A 120 mm rack fan needs the fixed body that guides its air, carries its motor and takes M4 bolts on a 105 mm square at either face, within 120 x 120 x 38 mm. Measured from the rear (outlet) face, the impeller, 113.4 mm across, turns at 4,000 rpm between 9.8 and 36 mm, its 53 mm hub begins at 11.3 mm, and both can drop 0.3 mm; a brass bearing tube with a 13.5 mm foot starts at 3 mm on the axis, and a clip goes on the shaft from behind it; a 46 mm circuit board lies from 8.3 to 9.5 mm, with a 3.2 mm hole at 14 mm radius to fix its angle, and its four 1.1 mm wires end in a plug of 10.7 x 5.8 mm section. We need 100,000 a year, light, to UL 94 V-0, for air at 50 °C.

Everything that sets the blade clearance belongs in one piece, so duct, struts and motor base are a single moulding in PBT-GF30 V0, with the brass tube as an insert. The duct is 115.4 mm at its throat, which leaves the impeller 1.0 mm there, and opens toward the inlet with 0.6° of draft.

Nine struts carry the base. Under the blades they reach 8.8 mm and stay 0.75 mm clear when the rotor drops. One is 4.4 mm wide and holds the wires in a 2.4 mm channel; a 7.5 x 12 mm window at its inner end passes the plug. A 3 mm post enters the board's hole.

The outside has flanges 5 mm thick and three thin ribs, all drafted for two slides that draw along a diagonal. Corner pockets 3 mm deep save material round the 8.4 mm screw bosses. A 26 mm well behind the tube gives access to the clip.

CAD program (FreeCAD, mm):

```python
"""Frame."""

import FreeCAD as App
import Part
from FreeCAD import Vector
from math import acos, cos, degrees, radians, sin, sqrt, tan

SIZE, DEPTH, CORNER_R, FLANGE = 120, 38, 7, 5
HOLE_PITCH, HOLE_D, BOSS_D = 105, 4.4, 8.4
BORE_R, DUCT_R, LIP_R = 57.7, 59.5, 4
THROAT_Z, OUTLET_R, OUTLET_FLAT = 11.3, 62.3, 58.7
DRAFT_ANGLE = 0.6
DRAFT, SLIDE_DRAFT = tan(radians(DRAFT_ANGLE)), tan(radians(0.8))
RIB_LEVELS, RIB_T, RIB_END = (12, 19, 26), 1.4, 39.3
RELIEF_R, RELIEF_TIP, LONE_RELIEF_TIP = 4.5, (38, 38), (52, -47.7)
WEB_AT, CORNER_WEB = 51.3, [(61, 51.5), (61, 53.1), (43, 35.5), (43, 33.1)]
LONE_WEB = [(61, -52.3), (61, -50.8), (50.2, -44.7), (44, -44.3), (41, -41.3), (36, -45.3), (49.8, -46)]
WEBS = [CORNER_WEB, [(y, x) for x, y in CORNER_WEB], LONE_WEB]  # repeated at the opposite corners
RIM, POCKET_R, POCKET_DEPTH = 2, 63.3, 3
BRACE_T, BRACE_L, BRACE_ANGLE = 1.3, 14, 10
NOTCH_X, NOTCH_Y, NOTCH_W, NOTCH_L, SLIT_W = -56.4, -34, 3.1, 6.4, 2
ARROW = [(-2.4, -0.9), (0, -0.9), (0, -1.6), (2.4, 0), (0, 1.6), (0, 0.9), (-2.4, 0.9)]
ARROW_H, ARROW_PLACES = 0.3, [((-19, 22.5), 0), ((-18, 15.5), -90)]
STRUTS = 9  # 40 degrees apart
STRUT_LINE = [(24, -114), (40, -123), (66, -148)]  # radius, angle
STRUT_W, STRUT_EDGE, STRUT_Z, STRUT_NOSE = 2.8, 1.4, 7.6, 1.2  # no blends at the duct wall
STRUT_BLEND = [(0.035, 1.7), (0.048, 0.8), (0.06, 0.3), (0.08, -0.1)]  # share of the strut's length, and how much it swells into the base there
BASE_R, BASE_H, BASE_WALL = 26.5, 10.5, 2
LEAD_STRUT_W, CHANNEL_W, CHANNEL_DEPTH, REAR_SLIT_W = 4.4, 2.4, 7, 1
WINDOW_R, WINDOW = 21, (8, 12)  # the plug passes through it
PINCH_W, PINCH_R, PINCH_PLACES = 1, 0.7, (0.1, 0.22, 0.52)  # ribs that grip the four wires, one above the other
HOOK_L, HOOK_T, HOOK_GAP, HOOK_PLACES = 3, 1.2, 0.9, ((0.43, 1), (0.61, -1))  # hooks close the channel, one from each side
WELL_D, SEAT_D, SEAT_TOP = 26, 18.5, 7  # the well leaves room for the E-clip's applicator
KEY_D, KEY_R, KEY_ANGLE, KEY_TOP = 3, 14, -45, 13.5  # a post that turns the stator's lead to the window
GATES, GATE_D, GATE_DIMPLE_D, GATE_DIMPLE_H = 3, 1.2, 4, 0.4  # the gates break off in dimples below the mounting face
LABEL_D = 32
LABEL_RECESS = 0.3
TUBE_Z = 3
TUBE_D = 13.5
HALF, HOLE_AT = SIZE / 2, HOLE_PITCH / 2
Z_DIR = Vector(0, 0, 1)


def polar(r, angle, z=0):
    return Vector(r * cos(radians(angle)), r * sin(radians(angle)), z)


def turned(part, angle=180):
    return part.rotated(Vector(0, 0, 0), Z_DIR, angle)


def disc(r, height):
    return Part.makeCylinder(r, height)


def polygon(points):
    return Part.makePolygon([*points, points[0]])


def rect(width, length, z=0):
    return polygon([
        Vector(x * width / 2, y * length / 2, z)
        for x, y in ((-1, -1), (1, -1), (1, 1), (-1, 1))
    ])


def prism(points, height, z=0):
    return Part.Face(polygon([Vector(x, y, z) for x, y in points])).extrude(Vector(0, 0, height))


def revolved(wire):
    return Part.Face(wire).revolve(Vector(0, 0, 0), Z_DIR, 360)


def round_upright(part, r):
    """Fillet all edges along z."""
    edges = [e for e in part.Edges if abs(e.tangentAt(e.FirstParameter).z) > 0.9]
    return part.makeFillet(r, edges)


STRUT_PATH = Part.Arc(*(polar(*p) for p in STRUT_LINE)).toShape()
STRUT_TURN = STRUT_PATH.LastParameter - STRUT_PATH.FirstParameter
GATE_PLACES = [polar(WINDOW_R, STRUT_LINE[0][1] + 180 + i * 360 / GATES) for i in range(GATES)]


def strut_at(u):
    """Point and direction at a share of the strut's length."""
    t = STRUT_PATH.FirstParameter + u * STRUT_TURN
    return STRUT_PATH.valueAt(t), STRUT_PATH.tangentAt(t)


def beside_strut(u, side, z=0):
    point, tangent = strut_at(u)
    return point + Z_DIR.cross(tangent) * side + Vector(0, 0, z)


def on_strut(u, side, z):
    return App.Placement(beside_strut(u, side, z), App.Rotation(Vector(1, 0, 0), strut_at(u)[1]))


def swept(wire, share=1):
    """The strut's path is an arc, so a section follows it by turning about its centre."""
    arc = STRUT_PATH.Curve
    return Part.Face(wire).revolve(arc.Center, arc.Axis, degrees(share * STRUT_TURN))


def flanges_and_ribs():
    """Flanges and ribs thin toward the edges."""
    plates = []
    for z, t in ((0, 2 * FLANGE), *[(z, RIB_T) for z in RIB_LEVELS], (DEPTH, 2 * FLANGE)):
        root = t / 2 + HALF * SLIDE_DRAFT
        section = polygon([Vector(x, -HALF, h) for x, h in (
            (-HALF, z - t / 2), (0, z - root), (HALF, z - t / 2),
            (HALF, z + t / 2), (0, z + root), (-HALF, z + t / 2),
        )])
        plates.append(Part.Face(section).extrude(Vector(0, SIZE, 0)))
    return Part.makeCompound(plates)


def relief(points, tip):
    """Room for a screw between the flanges, rounded at the tip."""
    room = prism(points, DEPTH - 2 * (FLANGE + 2), FLANGE + 2)
    middle = Vector(*tip, DEPTH / 2)
    return room.makeFillet(RELIEF_R, [e for e in room.Edges if (e.CenterOfMass - middle).Length < 0.1])


def frame_body():
    """The outside of the frame: flanges, ribs, duct wall, webs and arrows, all drafted along the diagonal x = y."""
    # left and right, from web to web
    right = prism([(0, 0), *LONE_WEB[4:0:-1], *CORNER_WEB[::3]], 3 * DEPTH, -DEPTH)
    left = turned(right)
    across = flanges_and_ribs()
    along = turned(across, 90)
    body = (
        across.common(right)
        .fuse(across.common(left))
        .fuse(along.cut(right).cut(left))
    )

    # the ribs keep clear of the screws
    for points, tip in (
        ([RELIEF_TIP, (HALF + 1, WEB_AT + 1), (HALF + 1, HALF + 1), (WEB_AT + 1, HALF + 1)], RELIEF_TIP),
        ([(RIB_END - 1, -HALF - 1), (HALF + 1, -HALF - 1), (HALF + 1, -HOLE_AT), LONE_RELIEF_TIP], LONE_RELIEF_TIP),
    ):
        room = relief(points, tip)
        body = body.cut(room).cut(turned(room))

    front = DEPTH - FLANGE
    duct = revolved(polygon([Vector(r, 0, z) for r, z in (
        (0, 1), (OUTLET_R + 1.5, 1), (DUCT_R, THROAT_Z), (DUCT_R, front - 1), (DUCT_R + 3, front + 1), (0, front + 1),
    )]))
    body = body.fuse(turned(duct, 39.3))  # the seam lies in a web

    for points in WEBS:
        web = prism(points, DEPTH)
        body = body.fuse(web).fuse(turned(web))

    # sense of rotation and of flow
    for place, angle in ARROW_PLACES:
        arrow = turned(prism(ARROW, HALF), angle).translated(Vector(*place, 0))
        arrow = turned(arrow.rotated(Vector(0, 0, 0), Vector(1, 0, 0), 90), 135)
        body = body.fuse(arrow.common(disc(DUCT_R + ARROW_H, DEPTH)))

    outline = round_upright(Part.makeBox(SIZE, SIZE, DEPTH, Vector(-HALF, -HALF, 0)), CORNER_R)
    return body.common(outline)


def strut(width, edge):
    """A curved guide vane with a round nose, blended into the base. At the duct wall it rises to the throat, so that it leaves the mould."""
    rise = THROAT_Z + 1
    top = edge / 2 + (width - edge) / 2 * rise / STRUT_Z
    inside = Part.makeCone(BORE_R - 0.5, BORE_R + 0.1, rise - STRUT_Z, Vector(0, 0, STRUT_Z))
    vane = swept(polygon([
        beside_strut(0, x, z)
        for x, z in ((-edge / 2, 0), (edge / 2, 0), (top, rise), (-top, rise))
    ])).cut(inside)
    start, tip, end = (
        beside_strut(0, x, z)
        for x, z in ((-width / 2, STRUT_Z), (0, STRUT_Z + STRUT_NOSE), (width / 2, STRUT_Z))
    )
    nose = swept(Part.Wire([Part.Arc(start, tip, end).toShape(), Part.makeLine(end, start)])).common(inside)
    sections = []
    for u, swell in STRUT_BLEND:
        at = strut_at(u)[0]
        sideways = Z_DIR.cross(at).normalize()
        start, tip, end, foot, other_foot = (
            at + sideways * x + Vector(0, 0, z)
            for x, z in (
                (-width / 2 - swell, STRUT_Z), (0, STRUT_Z + STRUT_NOSE + swell), (width / 2 + swell, STRUT_Z),
                (edge / 2 + swell, 0), (-edge / 2 - swell, 0),
            )
        )
        sections.append(Part.Wire([
            Part.Arc(start, tip, end).toShape(),
            Part.makeLine(end, foot),
            Part.makeLine(foot, other_foot),
            Part.makeLine(other_foot, start),
        ]))
    return vane.fuse(nose).fuse(Part.makeLoft(sections, True, False, False, 8))


def air_way():
    """The room inside the duct, round the struts and the motor base."""
    lip_z = DEPTH - LIP_R
    lip_r = BORE_R + (lip_z - THROAT_Z) * DRAFT
    points = [Vector(r, 0, z) for r, z in (
        (lip_r + LIP_R, DEPTH), (0, DEPTH), (0, 0),
        (OUTLET_R, 0), (BORE_R, THROAT_Z), (lip_r, lip_z),
    )]
    arc_r = LIP_R + 0.1
    bulge = (arc_r - sqrt(arc_r ** 2 - LIP_R ** 2 / 2)) / sqrt(2)
    middle = (points[-1] + points[0]) * 0.5 + Vector(-bulge, 0, bulge)
    lip = Part.Arc(points[-1], middle, points[0]).toShape()
    air = revolved(Part.Wire([*Part.makePolygon(points).Edges, lip]))
    base = revolved(polygon([Vector(r, 0, z) for r, z in (
        (0, 0), (0, SEAT_TOP), (SEAT_D / 2, SEAT_TOP), (SEAT_D / 2, TUBE_Z + BASE_WALL),
        (WELL_D / 2 + BASE_WALL - 0.1, TUBE_Z + BASE_WALL), (WELL_D / 2 + BASE_WALL, BASE_WALL), (BASE_R - BASE_WALL, BASE_WALL),
        (BASE_R - BASE_WALL + 0.2, BASE_H), (BASE_R, BASE_H), (BASE_R, STRUT_Z), (BASE_R - 0.2, 0),
    )]))
    # the seams lie in the struts
    air, base = turned(air, 182), turned(base, 45)
    # lip and cone are flat at the four sides
    flats = Part.makeLoft([
        rect(2 * OUTLET_FLAT, 2 * OUTLET_FLAT),
        rect(2 * (BORE_R + 0.1), 2 * (BORE_R + 0.1), THROAT_Z),
        rect(2 * (lip_r + 0.2), 2 * (lip_r + 0.2), DEPTH),
    ], True, True)
    struts = strut(LEAD_STRUT_W, LEAD_STRUT_W - 0.3)
    vane = strut(STRUT_W, STRUT_EDGE)
    struts = struts.multiFuse([turned(vane, i * 360 / STRUTS) for i in range(1, STRUTS)])
    struts = struts.cut(disc(BASE_R - 1, DEPTH))
    return air.common(flats).cut(base).cut(struts)


def lead_channel():
    """Open to the rear, from the motor base to the corner pocket."""
    top = CHANNEL_W / 2 - CHANNEL_DEPTH * tan(radians(1))
    channel = swept(polygon([
        beside_strut(0, x, z)
        for x, z in ((-CHANNEL_W / 2, 0), (CHANNEL_W / 2, 0), (top, CHANNEL_DEPTH), (-top, CHANNEL_DEPTH))
    ]))
    # only as deep as the pocket at its outer end
    step = swept(polygon([
        beside_strut(0.72, x, z)
        for x, z in ((-CHANNEL_W, POCKET_DEPTH), (CHANNEL_W, POCKET_DEPTH), (CHANNEL_W, DEPTH), (-CHANNEL_W, DEPTH))
    ]), 0.3)
    channel = channel.cut(step)
    for u in PINCH_PLACES:
        for side in (1, -1):
            pinch = turned(Part.makeCone(PINCH_R, PINCH_R + STRUT_Z * DRAFT, STRUT_Z), side * 90)
            pinch.Placement = on_strut(u, side * (PINCH_W / 2 + PINCH_R), 0) * pinch.Placement
            channel = channel.cut(pinch)
    for u, side in HOOK_PLACES:
        hook = Part.makeBox(HOOK_L, CHANNEL_W, HOOK_T, Vector(-HOOK_L / 2, -CHANNEL_W / 2, 0))
        hook.Placement = on_strut(u, side * HOOK_GAP, 0)
        channel = channel.cut(hook)
    return channel


# corner pockets, with the screw bosses and their braces left standing
BOSS_AT = polar(HOLE_AT * sqrt(2), 0)  # the corner is drawn on the x axis


def corner_outline(inset):
    """The corner between rim and duct, with rounded ends."""
    tilt = 45 - degrees(acos((HALF - RIM - 1) / (POCKET_R + 1)))
    arcs = [
        [centre + polar(r, angle) for angle in (start, (start + end) / 2, end)]
        for centre, r, start, end in (
            (polar(POCKET_R + 1, -tilt), 1 - inset, 180 - tilt, 315),
            (polar((HALF - CORNER_R) * sqrt(2), 0), CORNER_R - RIM - inset, -45, 45),
            (polar(POCKET_R + 1, tilt), 1 - inset, 45, 180 + tilt),
            (Vector(0, 0, 0), POCKET_R + inset, tilt, -tilt),
        )
    ]
    first, corner, last, inner = (Part.Arc(*points).toShape() for points in arcs)
    return Part.Wire([
        first, Part.makeLine(arcs[0][2], arcs[1][0]),
        corner, Part.makeLine(arcs[1][2], arcs[2][0]),
        last, inner,
    ])


def brace_lines(r):
    """Lines along both braces, at a distance from the middle of the boss."""
    start, end = BOSS_AT + polar(r, BRACE_ANGLE - 90), BOSS_AT + polar(r, 90 - BRACE_ANGLE)
    return [end, end + polar(BRACE_L, 180 - BRACE_ANGLE), start + polar(BRACE_L, 180 + BRACE_ANGLE), start]


def boss_outline(inset):
    """Boss and braces, with the room between them."""
    r = BOSS_D / 2 + inset
    points = brace_lines(r)
    boss = Part.Arc(points[-1], BOSS_AT + polar(r, 0), points[0]).toShape()
    return Part.Wire([boss, *Part.makePolygon(points).Edges])


def room_outline(inset):
    """The room between the braces."""
    return polygon(brace_lines(BOSS_D / 2 - BRACE_T - inset))


def drafted(outline):
    inset = POCKET_DEPTH * tan(radians(1))
    return Part.makeLoft([outline(0), outline(inset).translated(Vector(0, 0, POCKET_DEPTH))], True, True)


corner = drafted(corner_outline)
boss = Part.makeCone(BOSS_D / 2, BOSS_D / 2 + POCKET_DEPTH * tan(radians(1)), POCKET_DEPTH, BOSS_AT)
pockets = [corner.cut(drafted(boss_outline)), corner.common(drafted(room_outline)).cut(boss)]

frame = frame_body().cut(air_way())

# the rear pockets are like the front ones
rear_pockets = Part.makeCompound([turned(pocket, 45 + 90 * i) for i in range(4) for pocket in pockets])
frame = frame.cut(rear_pockets).cut(rear_pockets.mirror(Vector(0, 0, DEPTH / 2), Z_DIR))

# screw holes, and the notch that guides the lead out
for z, slit in ((0, REAR_SLIT_W), (DEPTH - FLANGE - 0.2, SLIT_W)):
    height = FLANGE + 0.2
    notch, outside = (
        Part.makeBox(NOTCH_W, NOTCH_L, height, Vector(x, NOTCH_Y - NOTCH_L / 2, z))
        for x in (NOTCH_X - NOTCH_W / 2, -HALF - NOTCH_W)
    )
    gap = Part.makeBox(HALF + NOTCH_X, slit, height, Vector(-HALF, NOTCH_Y - slit / 2, z))
    holes = Part.makeCompound([
        Part.makeCylinder(HOLE_D / 2, height, Vector(x, y, z))
        for x in (-HOLE_AT, HOLE_AT)
        for y in (-HOLE_AT, HOLE_AT)
    ])
    notch = notch.multiFuse([gap, outside]).removeSplitter()
    frame = frame.cut(round_upright(notch, 0.5)).cut(holes)

frame = frame.cut(lead_channel())

# the openings in the strut's nose through which the mould forms the hooks
opening_h = STRUT_Z + STRUT_NOSE
spread = 2 * opening_h * DRAFT
for u, _ in HOOK_PLACES:
    opening = Part.makeLoft([
        rect(HOOK_L, CHANNEL_W + 0.1),
        rect(HOOK_L + spread, CHANNEL_W + 0.1 + spread, opening_h),
    ], True, True)
    opening.Placement = on_strut(u, 0, HOOK_T)
    frame = frame.cut(opening)

window = Part.makeBox(*WINDOW, BASE_WALL, Vector(WINDOW_R - WINDOW[0] / 2, -WINDOW[1] / 2, 0))
window = turned(round_upright(window, 1), STRUT_LINE[0][1])
frame = frame.cut(window.common(disc(BASE_R - BASE_WALL, BASE_WALL)))

key = Part.makeCone(KEY_D / 2 + 0.07, KEY_D / 2 - 0.07, KEY_TOP - BASE_WALL, polar(KEY_R, KEY_ANGLE, BASE_WALL))
frame = frame.fuse(key.makeChamfer(0.6, [e for e in key.Edges if e.BoundBox.ZMin > KEY_TOP - 1]))

dimple = disc(GATE_DIMPLE_D / 2, GATE_DIMPLE_H).cut(disc(GATE_D / 2, GATE_DIMPLE_H))
for place in GATE_PLACES:
    frame = frame.cut(dimple.translated(place))
frame = (
    frame.cut(disc(LABEL_D / 2 + 0.3, LABEL_RECESS))
    .cut(disc(WELL_D / 2, TUBE_Z))
    .cut(disc(TUBE_D / 2, SEAT_TOP))
)

result = frame.removeSplitter()
Part.show(result)
```
